Our small ROV must float by less than 0.5 N in both fresh and sea water, and changing from one to the other shifts its lift by about 1 N. Please design the ballast piece. One step should be 0.15 to 0.25 N, as weighed under water.

The pieces stand in slots along two plastic skids of 20 mm diameter. A slot is 12 mm wide with a flat floor, and its walls are only 1 mm high. In each skid eleven holes of 3.4 mm pass through the floor on its centre line, every 21 mm between the two legs. A twelfth lies behind the aft leg, 10 mm from the slot's round end. From below they are counterbored to 6.5 mm, which leaves a screw seat 11 mm under the floor. Neighbouring holes must be usable at the same time.

The crew adds and removes pieces at the quay, and they stay wet with salt water for days. Seven per vehicle makes 700 a year.

The piece needs weight, a thread and nothing else, so I look for a bar that already has the right section. Flat bar of 7/16 × 1/2 inch is 11.1 mm wide and drops into the 12 mm slot with 0.4 mm to spare each side. Standing 12.7 high and sawn 20 long, it leaves 1 mm to the next piece on the 21 mm pitch. It doesn't fit at the twelfth hole, where its square corners would run 3.4 mm into the slot's round end. That hole stays empty; the two skids have 22 others for the seven pieces.

The volume is 2.8 cm³. At 8.0 g/cm³ less the water's 1.0, that weighs about 0.19 N under water, and five pieces make up the 1 N change.

Stainless steel 316 needs no coating that a screwdriver or gravel could chip. Lead would be smaller, but its threads wouldn't last repeated changes. A stainless screw can gall and seize in a stainless thread, so the crew greases it at each change.

One M3 thread enters from below, 6.5 deep. An M3 × 16 screw on the seat stands 5 mm above the slot's floor, so it clamps before it bottoms. The slot's low walls stop the block from turning, so one screw is enough. Saw, drill, tap and deburr are all the work at 700 a year; sawn edges left sharp would cut the crew's wet hands. So every edge is broken by 0.3 mm, which leaves 0.7 mm of the walls' height to stop the block from turning.

CAD program (CadQuery, mm):

```python
"""Trim weight."""

import cadquery as cq

M1_6, M2, M2_5, M3, M4, M6, M8, M16, M22 = 1.6, 2, 2.5, 3, 4, 6, 8, 16, 22
PITCH = {M1_6: 0.35, M2: 0.4, M2_5: 0.45, M3: 0.5, M4: 0.7, M6: 1, M8: 1.25, M16: 1, M22: 1}
WEIGHT_W = 11.112
WEIGHT_T = 12.7
WEIGHT_L = 20
WEIGHT_EDGE = 0.3  # deburred, for wet hands


def tapped(body, face, at, thread, depth):
    """A thread, with its tap drill three pitches deeper."""
    return (
        body.faces(face).workplane(origin=at)
        .hole(thread, depth)
        .faces(face).workplane(origin=at)
        .hole(thread - PITCH[thread], depth + 3 * PITCH[thread])
    )


weight = (
    cq.Workplane("XY")
    .box(WEIGHT_W, WEIGHT_L, WEIGHT_T, centered=(True, True, False))
    .edges()
    .chamfer(WEIGHT_EDGE)
)
weight = tapped(weight, "<Z", (0, 0, 0), M3, 6.5)

result = weight
```
